This fitting joins a pump hose to the side of a steel vacuum pot.

- Pot side: an Rp3/8 thread (ISO 7-1) tapped radially through a 6 mm wall, 219 mm outside diameter. The fitting may stand up to 3 mm into the bore, where a pail is lifted past.
- Hose side: a G1/2 swivel nut (ISO 228-1) that seals on a 60° internal cone, 16.8 mm at its mouth (BS 5200).
- The hose is changed by hand tools, and the joint in the wall must not turn with it.
- Flow: a 4 m³/h pump, drawing down to 10 mbar.
- Air, resin vapour, 5 to 60 °C.
- Quantity: 500 a year.

Both ends are set by standards, so the free choices are the bore, the stud's length and the spanner grip. I turn the piece from 22 mm hexagon brass bar and nickel plate it. A 6 mm length of hexagon stays between the threads for a second spanner while the hose nut is tightened.

The R3/8 stud is 12 mm long. Its gauge plane lies 6.4 mm from the tip and wrenching adds about 2 mm, so 8.4 mm goes in. That fills the 6 mm wall, stands 2.4 mm into the bore and leaves the hexagon 3.6 mm off the pot. The taper seals with anaerobic pipe sealant in its thread, since dry it would leak along the thread's spiral; no shoulder has to seat.

An 11 mm bore still leaves about 1.8 mm under the stud's thread. At 1.1 L/s the air moves at only 12 m/s. The outer end is 11 mm long, with a relief behind the thread for the tool to run out and the 60° cone in its mouth.

CAD program (build123d, mm):

```python
"""Pump nipple. z = 0 is the back of the hexagon."""

from math import cos, radians, tan
from build123d import *

G12 = 20.955
R38 = 16.662
R38_GAUGE = 6.4
TAPER = 1 / 16
NIPPLE_AF, NIPPLE_HEX, NIPPLE_OUT, NIPPLE_BORE = 22, 6, 11, 11
CONE_D, CONE_ANGLE = 16.8, 60  # seat for the hose's swivel, BS 5200 G1/2
G12_RELIEF_D, G12_RELIEF = 18.4, 2.65
NIPPLE_IN = 12


def turned(points, plane=Plane.XZ, mode=Mode.ADD):
    """Revolves an outline of (radius, length) about the y axis of the plane."""
    with BuildSketch(plane) as outline:
        Polygon(*points, align=None)
    return revolve(outline.sketch, Axis(plane.origin, plane.y_dir), mode=mode)


def hex_chamfers(af, z0, z1):
    """Outline that leaves a 30 degree chamfer on both ends of a hexagon."""
    corner = af / 2 / cos(radians(30)) + 0.1
    drop = (corner - af / 2 + 0.2) * tan(radians(30))
    return [(af / 2 - 0.2, z0), (corner, z0 + drop), (corner, z1 - drop), (af / 2 - 0.2, z1)]


def male_end(d, relief_d, relief, shoulder, tip):
    """Outline of a male thread from its shoulder to its chamfered tip."""
    way, c = (1 if tip > shoulder else -1), (d - relief_d) / 2
    return [(relief_d / 2, shoulder), (relief_d / 2, shoulder + way * relief), (d / 2, shoulder + way * relief), (d / 2, tip - way * c), (relief_d / 2, tip)]


def taper_stud(d, gauge, length):
    """Outline of an ISO 7-1 R thread from its shoulder at z = 0 down to its chamfered tip."""
    tip, c = (d - gauge * TAPER) / 2, 0.9
    return [(tip + length * TAPER / 2, 0), (tip + c * TAPER / 2, c - length), (tip - c, -length)]


STUD = taper_stud(R38, R38_GAUGE, NIPPLE_IN)  # R3/8
HOSE_END = male_end(G12, G12_RELIEF_D, G12_RELIEF, NIPPLE_HEX, NIPPLE_HEX + NIPPLE_OUT)  # G1/2 male for the pump hose, ISO 228-1, of the short pattern; it seals on the cone

tip = NIPPLE_HEX + NIPPLE_OUT
with BuildPart() as nipple:
    with BuildSketch(Plane.XY.offset(-NIPPLE_IN)):
        RegularPolygon(NIPPLE_AF / 2, 6, major_radius=False)
    extrude(amount=NIPPLE_IN + tip)
    turned([(0, -NIPPLE_IN), *STUD[::-1], *hex_chamfers(NIPPLE_AF, 0, NIPPLE_HEX), *HOSE_END, (0, tip)], mode=Mode.INTERSECT)
    with Locations((0, 0, tip)):
        CounterSinkHole(NIPPLE_BORE / 2, CONE_D / 2, counter_sink_angle=CONE_ANGLE)

result = nipple.part
```
